This is the broad base of a two-tier lazy susan for polished dining tables in the style of 1850. Sixty are needed a year. Heights are from its underside.

- A pedestal 158 mm across stands on top. It has a spigot 63 mm across and 5.5 mm long, and its grain runs upright.
- A steel plate, 110 mm across and 4 mm thick, sits inside from below. Its top face must lie 9 mm under the pedestal's seat. An M8 screw head hangs 4.4 mm below the plate and must not touch the table.
- Four 4 mm screws on an 88 mm circle pass from the plate into the pedestal.
- A hub 46 mm across turns in the centre, down to the plate.
- A rubber ring, 230 to 268 mm across and 1 mm thick, is glued underneath.
- The laden stand weighs 102 N, and a push on its top brings 14 Nm.
- Rooms are dry in winter and damp in summer.

The foot has to join pedestal, plate and table without fighting the seasons. I make it of mahogany boards, joined with the grain flat, routed and then turned at the edge.

It is 18 mm thick. A seat 112 mm across and 9 mm deep takes the plate and leaves 9 mm of wood for the screws to clamp. The screw head ends 0.6 mm above the underside, and the rubber adds 1 mm.

The pedestal's grain crosses this one, so the spigot hole is 64 mm and the screw holes 5.5 mm. That leaves 0.75 mm round each screw, against about 0.4 mm of movement at 1 per cent.

The underside is relieved by 1 mm inside 226 mm, so the foot stands on its outer ring. At 276 mm across it covers the rubber. A bead, an ogee and two shallow flutes give the period edge, and all of them open towards the tool.

The model, in CadQuery:

```python
"""Foot."""

import cadquery as cq

PLATE_D = 110
BASE_SCREWS = 4
BASE_RING = 44
BASE_CLEAR = 5.5
FOOT_R, FOOT_H = 138, 18
FLUTES, FLUTE_R, FLUTE_DEPTH = (97.5, 106.5), 4, 1.8
RELIEF_D, RELIEF_DEPTH = 226, 1
PLATE_SEAT_D, PLATE_SEAT = PLATE_D + 2, 9
SPIGOT_D = 64

foot = (
    cq.Workplane("XZ")
    .moveTo(0, 0)
    .lineTo(FOOT_R - 0.6, 0)
    .radiusArc((FOOT_R - 0.6, 3), -2.2)
    .lineTo(FOOT_R - 2, 3)
    .radiusArc((122.5, 12.5), -19)
    .tangentArcPoint((117.5, 17), relative=False)
    .tangentArcPoint((116.2, FOOT_H), relative=False)
    .lineTo(0, FOOT_H)
    .close()
    .revolve(360, (0, 0, 0), (0, 1, 0))
)

for r in FLUTES:
    flute = (
        cq.Workplane("XZ")
        .moveTo(r, FOOT_H + FLUTE_R - FLUTE_DEPTH)
        .circle(FLUTE_R)
        .revolve(360, (-r, 0, 0), (-r, 1, 0))
        if False
        else cq.Workplane(obj=cq.Solid.makeTorus(r, FLUTE_R, cq.Vector(0, 0, FOOT_H + FLUTE_R - FLUTE_DEPTH)))
    )
    foot = foot.cut(flute)

relief = cq.Workplane("XY").circle(RELIEF_D / 2).extrude(RELIEF_DEPTH)
plate_seat = cq.Workplane("XY").circle(PLATE_SEAT_D / 2).extrude(PLATE_SEAT)
spigot = cq.Workplane("XY").circle(SPIGOT_D / 2).extrude(FOOT_H)
screws = (
    cq.Workplane("XY")
    .polarArray(BASE_RING, 0, 360, BASE_SCREWS)
    .circle(BASE_CLEAR / 2)
    .extrude(FOOT_H)
)

result = foot.cut(relief).cut(plate_seat).cut(spigot).cut(screws)
```
